The hand holds an air tool by this sleeve, which covers a cold cast housing. Distances x run back from the housing's front face; z is height above the axis.

- Housing: 41.5 mm across to a square, rear-facing shoulder at x = 12.5, then 38.8 tapering to 37.1 at x = 104. Two side lugs, 6 mm wide and 41.4 across, end at x = 17.8.
- Behind: a 36 x 3 rubber ring, squeezed to 2.35 mm against a face at x = 106.5.
- At x = 78: a 16 mm regulator head above, a 9 mm valve nose below.
- It carries soft pads 1.4 mm thick above and below, and a 46 x 14.5 mm label on each side.
- A latch presses on the underside between x = 35 and 56 with up to 150 N. The lever's heel rests at x = 96.5 to 100.5, z = -22.6, with 5 N.
- The lever's ears and return spring pass through below, between x = 81 and 100.
- At most 55 mm across. Oil and grit. 20,000 a year.

The sleeve must insulate, stay stiff under the latch and carry soft pads, so I mould it in glass-filled nylon, PA6-GF30. It slides on from behind until a step in its bore meets the housing's shoulder. The bore tapers by half a degree a side, which follows the housing and frees the long core. Slots for the two lugs stop it from turning.

The barrel swells from 44.2 mm at its ends to 47.2 in the middle. A 50 mm flare in front keeps the hand back, with scoops behind it above and below. The pads lie in recesses 1.4 mm deep, which leaves about 3 mm of nylon at mid-barrel. Two lands 9 mm wide rise through the lower recess, so that latch and heel bear on hard nylon and not on rubber. The rear end has a 42 mm rebate for the ring. The mould parts along the sides, where a low seam remains. The label recesses, up to 0.8 mm deep, would lock in its two halves, so a slide on each side forms them and draws out sideways.

The part in CadQuery (millimetres):

```python
"""Grip sleeve."""

from math import cos, radians, sin, tan
import cadquery as cq

LAND_D = 41.5
LAND_L = 12.5
BODY_END = 106
KEY_W = 6
KEY_END = 17.5
VALVE_X = 78
FLARE = [(0, 23.2), (4, 25), (9, 25)]
NECK_X, NECK_R, CROWN_R = 19.5, 22.1, 23.6
SCOOP, SCOOP_OFFSET = [(7, 26.1), (15.4, 21.5), (21, 22.4)], 4
SEAM_W, SEAM_H = 0.3, 0.1
REBATE = [(BODY_END - 1.85, 42), (BODY_END, 42.1)]
SLEEVE_BORE = [(0, 42), (LAND_L, 41.7), (LAND_L, 39.1), (REBATE[0][0], 37.4)]
PROP_LAND, HEEL_LAND, LAND_HALF = (35, 56), (96.5, 100.5), 4.5  # nylon that rises through the lower pad for latch and lever
SPRING_SLOT, SPRING_SLOT_HALF = (86.2, 94.6), 3.6
PAD_T = 1.4
PAD = [(19.8, 26, 0), (23, 18, 4), (57, 11, 40), (101.5, 11, 5), (103, 26, 0)]
REGULATOR_WELL, BUSH_HOLE = 19, 10
EAR_WINDOW, BRIDGE_HALF = [(81, -26, 0), (83, -12.3, 3), (99.5, -12.3, 3), (100, -26, 0)], 8.1
LABEL_X = 77
LABEL_L = 46
LABEL_W = 14.5
LABEL_R = 22.6
LABEL_SEAT = 22.65
LABEL_LEAN = 1.35
PIVOT_Z = -14
ARMED_SLOPE, OVERTRAVEL = 19, 2.5  # the lever opens this far past where its latch stands upright, so that the prop swings up 2 mm clear of the grip
LEVER_SLOPE = ARMED_SLOPE + OVERTRAVEL
LEVER_DROP = 11
HEEL = 4.5
HEEL_Z = PIVOT_Z + HEEL * sin(radians(LEVER_SLOPE)) - LEVER_DROP * cos(radians(LEVER_SLOPE))


def turned(outline):
    """A solid of revolution about X."""
    points = [(outline[0][0], 0), *[(x, d / 2) for x, d in outline], (outline[-1][0], 0)]
    return cq.Workplane("XY").polyline(points).close().revolve(360, (0, 0, 0), (1, 0, 0))


def rod(d, x0, x1):
    return turned([(x0, d), (x1, d)])


def across(corners, half=30):
    """A side view through (x, z, corner radius), drawn out along Y."""
    prism = cq.Workplane("XZ").polyline([c[:2] for c in corners]).close().extrude(half, both=True)
    for x, z, r in corners:
        if r:
            prism = prism.edges(cq.selectors.NearestToPointSelector((x, 0, z))).fillet(r)
    return prism


def keys(end, width, d):
    """The two lugs that keep the sleeve from turning on the housing."""
    lugs = turned([(LAND_L - 1, d), (end, d - 0.2), (end + 0.3, d - 4)])
    return lugs.intersect(
        across([(0, -width / 2 - 0.3, 0), (20, 0.1 - width / 2, 0), (20, width / 2 - 0.1, 0), (0, width / 2 + 0.3, 0)])
    )


def barrel_line(under=0):
    """The grip's arc from its neck to its end, or one that lies under it."""
    return (
        cq.Workplane("XY")
        .moveTo(NECK_X, NECK_R - under)
        .threePointArc(((NECK_X + BODY_END) / 2, CROWN_R - under), (BODY_END, NECK_R - under))
    )


def skin(depth):
    """The outer layer of the grip's barrel, and the air above it."""
    return (
        barrel_line(depth)
        .lineTo(BODY_END, 30)
        .lineTo(NECK_X, 30)
        .close()
        .revolve(360, (0, 0, 0), (1, 0, 0))
    )


def below(span, half, z=-30):
    """A rounded block on the grip's underside, down to z."""
    return (
        cq.Workplane("XY", origin=(sum(span) / 2, 0, -15))
        .rect(span[1] - span[0], 2 * half)
        .extrude(z + 15)
        .edges("|Z")
        .fillet(1.5)
    )


def grip_body():
    grip = (
        barrel_line()
        .polyline([(BODY_END, 0), (0, 0), *FLARE], includeCurrent=True)
        .close()
        .revolve(360, (0, 0, 0), (1, 0, 0))
    )
    for side in (1, -1):  # finger scoops behind the flare
        scoop = (
            cq.Workplane("XY", origin=(0, 0, -side * SCOOP_OFFSET))
            .polyline([*[(x, r + SCOOP_OFFSET) for x, r in SCOOP], (SCOOP[-1][0], 35), (SCOOP[0][0], 35)])
            .close()
            .revolve(360, (0, 0, 0), (1, 0, 0))
        )
        grip = grip.cut(scoop)
    seam = (  # the seam along each side
        barrel_line(-SEAM_H)
        .polyline([(BODY_END, 0), (0, 0), *[(x, r + SEAM_H) for x, r in FLARE]], includeCurrent=True)
        .close()
        .extrude(SEAM_W / 2, both=True)
    )
    grip = grip.union(seam.mirror("XZ", union=True))
    return grip.union(below(HEEL_LAND, LAND_HALF, HEEL_Z))


def pad_room(side):
    room = skin(PAD_T).intersect(across([(x, side * z, r) for x, z, r in PAD]))
    if side < 0:
        for span in (PROP_LAND, HEEL_LAND):
            room = room.cut(below(span, LAND_HALF))
    return room


def openings(side):
    """The regulator's well above; the valve bush's hole and the windows for the lever's ears and spring below."""
    d = REGULATOR_WELL if side > 0 else BUSH_HOLE
    holes = cq.Workplane(
        obj=cq.Solid.makeCone(d / 2 - 0.2, d / 2 + 0.2, 12, cq.Vector(VALVE_X, 0, 14 * side), cq.Vector(0, 0, side))
    )
    if side < 0:
        for y in (BRIDGE_HALF + 10, -BRIDGE_HALF - 10):
            holes = holes.union(across(EAR_WINDOW, 10).translate((0, y, 0)))
        top, mouth = [
            cq.Sketch()
            .rect(SPRING_SLOT[1] - SPRING_SLOT[0] + 2 * spread, 2 * (SPRING_SLOT_HALF + spread))
            .vertices()
            .fillet(0.8 + spread)
            for spread in (0, 10 * tan(radians(2)))
        ]
        slot = (
            cq.Workplane("XY", origin=(sum(SPRING_SLOT) / 2, 0, -18))
            .placeSketch(top, mouth.moved(cq.Location(cq.Vector(0, 0, -10))))
            .loft()
        )
        holes = holes.union(slot)
    return holes


def label_recess():
    spread = 25 * tan(radians(10))
    return (
        cq.Workplane("XY", origin=(0, 0, -1.5))
        .rect(LABEL_L + 0.5, LABEL_W + 0.6)
        .workplane(offset=25)
        .rect(LABEL_L + 0.5 + 2 * spread, LABEL_W + 0.6 + 2 * spread)
        .loft(ruled=True)
        .cut(rod(2 * LABEL_R, -LABEL_L, LABEL_L).translate((0, 0, -LABEL_R)))
        .rotate((0, 0, 0), (0, 1, 0), LABEL_LEAN)
        .translate((LABEL_X, 0, LABEL_SEAT))
    )


def sleeve_bore():
    return turned(SLEEVE_BORE).union(keys(KEY_END + 0.3, KEY_W + 0.3, LAND_D + 0.15))


def make_grip_sleeve():
    sleeve = grip_body().cut(sleeve_bore()).cut(turned(REBATE))
    for side in (1, -1):
        sleeve = sleeve.cut(pad_room(side)).cut(openings(side))
    for turn in (90, -90):
        sleeve = sleeve.cut(label_recess().rotate((0, 0, 0), (1, 0, 0), turn))
    return sleeve


result = make_grip_sleeve()
```
